The drive of a small toy car has two reductions, and this gear links them: the motor's pinion turns it, and it turns the gear on the wheel axle.

Lengths are from the near one of two plates, whose inner faces are 14 mm apart.
- It turns freely on a fixed steel pin, 2 mm thick, between the plates.
- Motor pinion: acetal, 16 teeth of module 0.5, shifted out 0.3 modules. Centres 18 mm apart, teeth from 3.2 to 6.2 mm.
- Axle gear: acetal, 23 teeth of module 1, shifted in 0.3 and thinned for backlash. Centres 16.5 mm apart, teeth from 7.7 to 10.7 mm, moving 0.5 mm each way.
- The end face of the motor's can, 20.1 mm in diameter, is at 1.3 mm. The gear must never touch it.
- Motor torque: 0.4 N mm in the sun, up to 2 N mm stalled. Friction must be low.
- 50,000 a year.

The centre distances and mating teeth settle the counts: 56 teeth of module 0.5 and 10 of module 1. I mould both in one piece, so nothing can slip between them. The material is nylon (PA6), because the two mating gears are acetal and unlike plastics run better together.

The large wheel passes in front of the motor's can. It starts 2.2 mm from the near plate, 0.9 mm clear of the can. A boss at each end keeps the teeth off the plates. The gear is 13.4 mm long over the bosses, so it floats 0.3 mm each way and still clears the can by 0.6 mm. The bore is 2.15 mm on the 2 mm pin.

The small teeth run on to 11.7 mm, past the axle gear even when that moves. They are shifted out by 0.3 modules, which thickens them at the root. When the motor stalls they carry 2 x 3.5 / 5 = 1.4 N.

The large wheel is 3 mm wide, with a web of 1.5 mm that cools evenly with its rim.

The part in FreeCAD (millimetres):

```python
"""Idler gear. Its z = 0 is the near face of the large wheel, 2.2 mm from the near plate, and z points to that plate.
The places of the plates and IDLER_X are measured across the car, from its middle."""

import FreeCAD as App
import Part
from FreeCAD import Vector
from math import acos, cos, pi, radians, sin, tan

PLY = 2.5
GEAR_PLATE_X = 3.75
PIN_PLATE_X = -12.75
NEAR_PLATE, FAR_PLATE = GEAR_PLATE_X - PLY / 2, PIN_PLATE_X + PLY / 2  # their inner faces
HUB_D = 4.8
DRAFT = 1
FINE, COARSE, SHIFT, BACKLASH = 0.5, 1, 0.3, 0.36  # two modules, then shares of a module
IDLER_TEETH = 56
IDLER_PINION_TEETH = 10
GEAR_W = 3
WEB = 1.5
PLAY = 0.3
IDLER_L, IDLER_BORE, IDLER_HUB_D = 9.5, 2.15, 6.6
IDLER_X = 0.3


def teeth(count, width, module, wheel=False):
    """A solid gear under z = 0, with involute teeth of 20 degrees; one tooth is on +x. A pinion is shifted out, and its wheel
    shifted in and thinned. The roots are round and deep, so that a pair runs from 0.45 modules under its centre distance
    to 0.5 over."""
    pitch, angle = module * count / 2, radians(20)
    shift, thinning = (-SHIFT, BACKLASH) if wheel else (SHIFT, 0)
    base, tip, root = pitch * cos(angle), pitch + (shift + 1) * module, pitch + (shift - 1.6) * module
    foot = max(base, root + 0.35 * module)
    middle = (foot + tip) / 2
    half = (pi / 2 + 2 * shift * tan(angle) - thinning) / count + tan(angle) - angle

    def flank(r, side, tooth):
        roll = acos(min(base / r, 1))
        turn = side * (half - tan(roll) + roll) + 2 * pi * tooth / count
        return Vector(r * cos(turn), r * sin(turn), 0)

    outline = []
    for n in range(count):
        outline += [
            Part.Arc(flank(foot, -1, n), flank(middle, -1, n), flank(tip, -1, n)).toShape(),
            Part.LineSegment(flank(tip, -1, n), flank(tip, 1, n)).toShape(),
            Part.Arc(flank(tip, 1, n), flank(middle, 1, n), flank(foot, 1, n)).toShape(),
            Part.Arc(flank(foot, 1, n), flank(root, 0, n + 0.5), flank(foot, -1, n + 1)).toShape(),
        ]
    return Part.Face(Part.Wire(outline)).extrude(Vector(0, 0, -width))


def hub(end, d=HUB_D):
    """A boss from z = 0 to end, on either side."""
    length = abs(end)
    return Part.makeCone(d / 2, d / 2 - length * tan(radians(DRAFT)), length, Vector(0, 0, 0), Vector(0, 0, end))


def core(outer):
    """The pocket that leaves a web inside this radius."""
    pocket = Part.makeCylinder(outer, GEAR_W - WEB, Vector(0, 0, -GEAR_W))
    top = [edge for edge in pocket.Edges if edge.BoundBox.ZMin > -WEB - 0.01]
    return pocket.makeFillet(0.5, top)


near_end = NEAR_PLATE - PLAY - IDLER_X
far_end = FAR_PLATE + PLAY - IDLER_X

idler = teeth(IDLER_TEETH, GEAR_W, FINE, wheel=True).cut(core(FINE * IDLER_TEETH / 2 - 2.5))
idler = idler.fuse(teeth(IDLER_PINION_TEETH, IDLER_L, COARSE))
idler = idler.fuse(hub(near_end, IDLER_HUB_D))  # the ends of the hub keep the teeth off the plates and the can
idler = idler.fuse(hub(far_end))
idler = idler.cut(Part.makeCylinder(IDLER_BORE / 2, near_end - far_end + 2, Vector(0, 0, far_end - 1)))

result = idler.removeSplitter()
Part.show(result)
```
